This bar closes the lower end of a deep-sea lander's ladder frame and carries its ballast release. Six are needed a year, for use bare in sea water.

Datum: centre of the bar's outer face; x across, z inward.

- Joins two aluminium channels, 55 high and 25 wide, whose outer faces are 470 apart. Their ends stop at z = 9.
- Release: two M6 screws at x = ±18, mid-height, driven from inside. It pulls outward with 250 N.
- Insulating block on the outer face: two M5 screws at x = −122 and −82, 3 below mid-height.
- Two 3 mm leads pass at x = −41, mid-height, in a grommet for a 14 mm hole.
- A zinc anode, 80 x 25 x 18, stands inside on the lower side: M6 at x = 105 and 155, z = 28.
- A lead clip hangs inside from the upper side: M5 at x = −93, z = 27.

The bar has to embrace two rail ends and offer faces on three sides, which a folded channel does in one piece. I laser it from 4 mm 5052, which bends well, welds to the rails and stands sea water.

The flanges are 55.4 apart inside, 0.2 clear above and below the rails. The inside bend radius is 5, and the rails stop 5 short of the web, so their square ends miss the bends. The flanges are 45 deep in the middle, enough for anode and clip, and run out to 72 in an ear over each rail for a longer weld. Longer ears would foul the punch on the second bend.

The 250 N at mid-span makes 250 x 0.42/4 = 26 N m, about 7 MPa in this section. All holes are cut flat: 6.6 for M6, 5.5 for M5 and 14 for the grommet.

The part in build123d (millimetres):

```python
"""Foot bar. Wraps the rail ends. Its outer face is z = 0, and its flanges rise along z. y points down: the anode's flange is at +y, the clip's at -y."""

from math import cos, radians, sin
from build123d import *

END_Y = 870
RAIL_Z = 212
RAIL_H = 55
RAIL_W = 25
MID_Z = RAIL_Z + RAIL_H / 2
FOOT_T, FOOT_BEND, FOOT_GAP, FOOT_W, FOOT_DEPTH, FOOT_EAR = 4, 5, 0.2, 476, 45, 72  # ears short enough to clear the punch
ANODE_AT = (130, 28)
ANODE_PITCH = 50
HOLE = {3: 3.4, 4: 4.5, 5: 5.5, 6: 6.6, 8: 9, 12: 13.5}
PIVOT_OUT = 66
CLEVIS_SCREWS = (-18, 18)
LEVER_T = 10
HUB_R = 12
BLOCK_X = -92
BLOCK = (80, PIVOT_OUT - HUB_R, 16)
BLOCK_SCREWS = (-30, 10)
BLOCK_Z = MID_Z + LEVER_T / 2 - BLOCK[2] / 2
FOOT_CLIP_AT = (-76, -833)
LEAD_AZ = -60
GROMMET_X, GROMMET_HOLE = -41, 14
CLIP_REACH = 20
CUT = Mode.SUBTRACT


def polar(r, az, el=0):
    return Vector(r * cos(radians(el)) * cos(radians(az)), r * cos(radians(el)) * sin(radians(az)), r * sin(radians(el)))


def strip(thickness, bend, *points):
    """The section of a bent sheet, along its mid line."""
    with BuildSketch() as section:
        with BuildLine():
            FilletPolyline(*points, radius=bend + thickness / 2)
        trace(line_width=thickness)
    return section.sketch


def both_sides(points):
    return [*points, *((-x, y) for x, y in reversed(points))]


ANODE_SCREWS = [(side * ANODE_PITCH / 2, 0) for side in (-1, 1)]
FOOT_CLIP_SCREW = Vector(FOOT_CLIP_AT) + polar(CLIP_REACH, LEAD_AZ - 90)

flange = RAIL_H / 2 + FOOT_GAP + FOOT_T / 2
ear = FOOT_W / 2 - RAIL_W
with BuildPart() as p:
    section = strip(FOOT_T, FOOT_BEND, (-flange, FOOT_EAR), (-flange, FOOT_T / 2), (flange, FOOT_T / 2), (flange, FOOT_EAR))
    extrude(Plane.YZ * section, FOOT_W / 2, both=True)
    with BuildSketch(Plane.XZ):
        Polygon(*both_sides([(ear - RAIL_W, FOOT_DEPTH), (ear, FOOT_DEPTH + RAIL_W), (ear, FOOT_EAR)]), align=None)
    extrude(amount=RAIL_H, both=True, mode=CUT)
    with Locations(*[(x, 0) for x in CLEVIS_SCREWS]):
        Hole(HOLE[6] / 2)
    with Locations(*[(BLOCK_X + x, MID_Z - BLOCK_Z) for x in BLOCK_SCREWS]):
        Hole(HOLE[5] / 2)
    with Locations((GROMMET_X, 0)):
        Hole(GROMMET_HOLE / 2)
    with BuildSketch(Plane.XZ):
        with Locations(ANODE_AT), Locations(*ANODE_SCREWS):
            Circle(HOLE[6] / 2)
    extrude(amount=-RAIL_H, mode=CUT)
    with BuildSketch(Plane.XZ):
        with Locations((FOOT_CLIP_SCREW.X, FOOT_CLIP_SCREW.Y + END_Y)):
            Circle(HOLE[5] / 2)
    extrude(amount=RAIL_H, mode=CUT)

result = p.part
```
